This piece sits on a small pan servo and carries an action camera, 150 g in its housing, on a hand-set tilt hinge. The servo's cross horn is 36.6 x 17 mm and 1.5 thick, its long arms tapering from 6 wide at the middle to 4 at the tips and its short ones 4 wide, with a 7 mm hub, 1.2 mm holes 12.6 from the centre and an M2 screw down into the shaft. Taking the horn's top face as zero, the hinge axis is 12.7 above and a fixed round support face, 22 across, lies 2.7 below.

The housing hangs on two 3 mm lugs, 6.2 apart between centres, with 15 mm round ends, clamped by an M5 thumbscrew from the right into a cap nut 8 across flats. It must lean back at least 15 degrees, but past about 26 the housing would strike a battery as it pans; a 4 mm hinge barrel runs across its rear, 11.5 behind and 6.4 above the tilt axis. Loads are 50 N straight down, and 8 N sideways 32 above the axis. Plan for 20 a year, indoors.

A 50 N lean shouldn't rest on the horn and the small servo's shaft. The 35 mm disc therefore reaches 2.5 mm down round the horn, and its sole stops 0.2 mm above the support face, which takes over when pushed. A pocket in the sole keys the cross horn, so the two small screws needn't carry the turning torque.

Three prongs take the lugs in 3.2 mm gaps, the middle one 3 thick and the outer ones 4. The 8 N bump bends their roots to about 3.5 MPa, acceptable across printed layers. A 4.4 mm channel splits the middle prong and lets the centre screw in.

The left prong carries a boss with crush ribs 7.6 across, which grip the cap nut, and a heel that catches the housing's hinge barrel at 18 degrees back. An M5 cap nut may measure as little as 7.78 across flats; between ribs 7.9 across it would sit 0.12 mm loose and could drop out with the thumbscrew off. At 7.6 the ribs are crushed by 0.18 mm in all on the smallest nut, and by 0.4 mm on a full 8 mm one. PLA is printed sole down with solid prongs. The disc's underside slopes in from the rim, and a 45 degree gusset holds up the boss, so neither needs support.

The model, in build123d:

```python
"""Camera mount. The face that bears on the horn lies on z = 0; the thumbscrew runs along y."""

import math
from build123d import *

TILT_Z = 64.8
TILT_BACK = 18
NUT_PLAY = 0.35
CLEAR_1_6 = 1.9
CLEAR_2 = 2.3
HEAD_2 = 4.2
LEAD_IN = 0.4
MOUNT_LAYER = 0.25
HORN_PLAY = 0.3
ARM_REACH = 18.3
ARM_TOP = 15
ARM_HUB_D = 7
ARM_ROOT_W, ARM_TIP_W = 6, 4
ARM_SCREW_R = 12.6
CROSS_REACH, CROSS_W = 8.5, 4  # the horn's short arms
BOX_TOP = 37.1
LID_H = 12
LID_LIFT = 0.3
LID_Z = BOX_TOP + LID_LIFT
DISC_D, DISC_T = 35, 2.1
DISC_Z = BOX_TOP + ARM_TOP
THRUST_GAP = 0.2  # a push or a knock closes it, and the fixed support face then carries the mount
SOLE_H = DISC_Z - (LID_Z + LID_H + THRUST_GAP)  # the disc reaches this far down round the horn
DISC_RIM, SOLE_SLOPE = 1.5, 50  # the underside leans in from the rim, and prints without support
PRONG_D, PRONG_HALF, PRONG_MID, PRONG_GAP = 15, 8.7, 3, 3.2
PRONG_ROOT = 2.1
PRONG_BORE = 5.4
HEEL_REACH, HEEL_T = 14.5, 1.5  # ends the backward tilt early: a plain three-prong mount has no heel, and goes on to 35 or 40 degrees, past the point where the panning housing meets the battery
BOSS_L, BOSS_END_D = 4.2, 12.4  # holds the cap nut
M5_NUT_AF = 8
CRUSH_AF, CRUSH_D, CRUSH_L = 7.6, 1.2, 3.4  # ribs in the boss grip the cap nut, even one only 7.78 across flats
FLANGE_REAR = -11.5
KNUCKLE_D, KNUCKLE_Z = 4, 6.4
UP = (Align.CENTER, Align.CENTER, Align.MIN)
ARM_SCREWS = [(-ARM_SCREW_R, 0), (ARM_SCREW_R, 0)]


def block(x0, x1, y0, y1, z0, z1, mode=Mode.ADD):
    """A box between two corners, in the part that is being built."""
    with Locations(((x0 + x1) / 2, (y0 + y1) / 2, (z0 + z1) / 2)):
        Box(abs(x1 - x0), abs(y1 - y0), abs(z1 - z0), mode=mode)


def post(d, z0, z1, places=((0, 0),), mode=Mode.ADD):
    """Upright cylinders, in the part that is being built."""
    with Locations(*[(x, y, (z0 + z1) / 2) for x, y in places]):
        Cylinder(d / 2, abs(z1 - z0), mode=mode)


def bridged(hole, span, layer):
    """A slot and then a square, one layer each, above the current locations: a pocket's roof prints round a hole in straight bridges."""
    Box(hole, span, layer, align=UP, mode=Mode.SUBTRACT)
    Box(hole, hole, 2 * layer, align=UP, mode=Mode.SUBTRACT)


def horn_outline(z, play=0):
    """The pan horn's cross, at height z."""
    tip, end, root = ARM_REACH - ARM_TIP_W / 2, (ARM_TIP_W + play) / 2, (ARM_ROOT_W + play) / 2
    with BuildSketch(Plane.XY.offset(z), mode=Mode.PRIVATE) as outline:
        Polygon((-tip, -end), (0, -root), (tip, -end), (tip, end), (0, root), (-tip, end), align=None)
        with GridLocations(2 * tip, 0, 2, 1):
            Circle(end)
        SlotOverall(2 * CROSS_REACH + play, CROSS_W + play, rotation=90)
    return outline.sketch


KNUCKLE_PLACE = Location((FLANGE_REAR, 0, KNUCKLE_Z), (90, 0, 0))

pivot, rim = TILT_Z - DISC_Z, DISC_T - DISC_RIM
sole = DISC_D / 2 - (SOLE_H + rim) * math.tan(math.radians(SOLE_SLOPE))
heel = pivot + (Rot(0, -TILT_BACK, 0) * KNUCKLE_PLACE).position.Z - KNUCKLE_D / 2  # the door's hinge lands here
with BuildPart() as mount:
    with BuildSketch(Plane.XZ):
        Polygon((0, -SOLE_H), (sole, -SOLE_H), (DISC_D / 2, rim), (DISC_D / 2, DISC_T), (0, DISC_T), align=None)
    revolve(axis=Axis.Z)
    chamfer(mount.edges().group_by(Axis.Z)[-1], LEAD_IN)
    extrude(horn_outline(0, HORN_PLAY), amount=-SOLE_H, mode=Mode.SUBTRACT)  # the pocket keys the horn
    post(ARM_HUB_D + HORN_PLAY, -SOLE_H, 0, mode=Mode.SUBTRACT)
    with BuildSketch(Plane.XZ):
        with Locations((0, pivot)):
            Circle(PRONG_D / 2)
            Rectangle(PRONG_D, pivot, align=(Align.CENTER, Align.MAX))
    extrude(amount=PRONG_HALF, both=True)
    with Locations(Location((0, PRONG_HALF, pivot), (-90, 0, 0))):  # boss for the nut
        Cone(PRONG_D / 2 - 0.1, BOSS_END_D / 2, BOSS_L, align=UP)
    with BuildSketch(Plane.YZ):  # a 45 degree gusset carries the boss in printing; it also stiffens the left prong, so the right one flexes more under the thumbscrew
        Polygon((PRONG_HALF, pivot - BOSS_END_D / 2 - BOSS_L), (PRONG_HALF + BOSS_L, pivot - BOSS_END_D / 2), (PRONG_HALF + BOSS_L, pivot), (PRONG_HALF, pivot), align=None)
    extrude(amount=BOSS_END_D / 3, both=True)
    for side in (-1, 1):
        block(-PRONG_D, PRONG_D, side * PRONG_MID / 2, side * (PRONG_MID / 2 + PRONG_GAP), DISC_T + PRONG_ROOT, pivot + PRONG_D, Mode.SUBTRACT)
    tips = mount.edges().filter_by(GeomType.CIRCLE).filter_by_position(Axis.Y, 1 - PRONG_HALF, PRONG_HALF - 1).filter_by_position(Axis.Z, pivot, pivot + PRONG_D)
    chamfer(tips, 0.3)  # leads the housing's lugs in
    with BuildSketch(Plane.XZ.offset(-PRONG_HALF)):  # heel on the left prong
        Polygon((1 - PRONG_D / 2, heel), (-HEEL_REACH, heel), (-HEEL_REACH, heel - HEEL_T), (1 - PRONG_D / 2, heel - HEEL_T - HEEL_REACH + PRONG_D / 2 - 1), align=None)
    extrude(amount=PRONG_HALF - PRONG_MID / 2 - PRONG_GAP - 0.3)
    with Locations(Location((0, 0, pivot), (90, 0, 0))):
        Cylinder(PRONG_BORE / 2, DISC_D, mode=Mode.SUBTRACT)
    with BuildSketch(Plane.XZ.offset(-PRONG_HALF)):
        with Locations((0, pivot)):
            RegularPolygon((M5_NUT_AF + NUT_PLAY) / 2, 6, major_radius=False, rotation=30)
    extrude(amount=-BOSS_L, mode=Mode.SUBTRACT)
    with BuildSketch(Plane.XZ.offset(-PRONG_HALF)):  # crush ribs
        with Locations((0, pivot)):
            with PolarLocations((CRUSH_AF + CRUSH_D) / 2, 6):
                Circle(CRUSH_D / 2)
    extrude(amount=-CRUSH_L)
    post(CLEAR_2, 0, DISC_T, mode=Mode.SUBTRACT)  # the centre screw clamps disc and horn to the servo's shaft
    post(HEAD_2 + 0.2, DISC_T, pivot + PRONG_D, mode=Mode.SUBTRACT)  # and goes in through the middle prong
    post(CLEAR_1_6, 0, DISC_T, ARM_SCREWS, Mode.SUBTRACT)
    with Locations(Rot(0, 0, 45)):
        bridged(CLEAR_2, ARM_HUB_D + 2 * CLEAR_2, MOUNT_LAYER)
    with Locations(*ARM_SCREWS):
        bridged(CLEAR_1_6, ARM_ROOT_W, MOUNT_LAYER)

result = mount.part
```
